Two of these a year hold a plastic beam at a fixed distance behind a robot's motor upright. From the upright's rear face, the beam starts at 42 mm and is 4 mm thick, with a 7 mm hole for each post; an M4 screw with a 12 mm washer comes from behind through beam, post and upright into the gear motor, 15 mm to either side of the lever's axis and 35 mm below it. The pair shares a sideways push of up to 30 N at the beam, in a dry room, and the beam should not creep loose under the screws.

The post is a spacer and a locating pin in one, so I turn it from 12 mm bar in 6061, in two set-ups.

The body is 10 mm across and 42 mm long. At its end a spigot of 6.94 mm fits the beam's hole and leaves a shoulder 1.5 mm wide for the beam to lie on. The spigot is 4.1 mm long, 0.1 mm more than the beam's thickness. A spigot of just 4 mm leaves nothing for tolerance: a beam 0.1 mm too thick takes the washer first, and the screw slackens as the plastic creeps. So I measure the beam first and turn the spigot 0.05 to 0.1 mm longer than that, which is 4.05 to 4.1 mm for a beam of 4.00 mm. The washer then lands on metal and the screw's pull does not depend on the plastic; the beam keeps at most 0.1 mm of end play.

A 4.2 mm bore guides the M4 screw through the full length, and the outer edges at both ends are broken by 0.3 mm.

Half the side load on one post gives 15 × 42 = 630 N mm, or 630 / 95 = 7 MPa in the tube section, so the diameter is set by the shoulder and not by strength.

CAD program (OpenSCAD, mm):

```openscad
// Beam post.

$fn = 96;

RUNNING = 0.06;  // a journal under its bore
EDGE = 0.3;
TRAY_L = 490;
FOOT_HOLE = 4.2;
BEAM_Y = 532;
BEAM_T = 4;
POST_D = 10;
POST_SPIGOT = 7;
POST_PROUD = 0.1;  // the spigot's end beyond the beam as measured, 0.05 at least: the washer lands on metal
journal = POST_SPIGOT;
bore = FOOT_HOLE;
length = BEAM_T + POST_PROUD;
flange = POST_D;
flange_t = BEAM_Y - TRAY_L;
running = RUNNING;

module post() {
    flange_r = flange / 2;
    journal_r = (journal - running) / 2;
    top = flange_t + length;

    rotate_extrude()
        polygon([
            [bore / 2, 0],
            [flange_r - EDGE, 0],
            [flange_r, EDGE],
            [flange_r, flange_t],
            [journal_r, flange_t],
            [journal_r, top - EDGE],
            [journal_r - EDGE, top],
            [bore / 2, top]
        ]);
}

post();
```
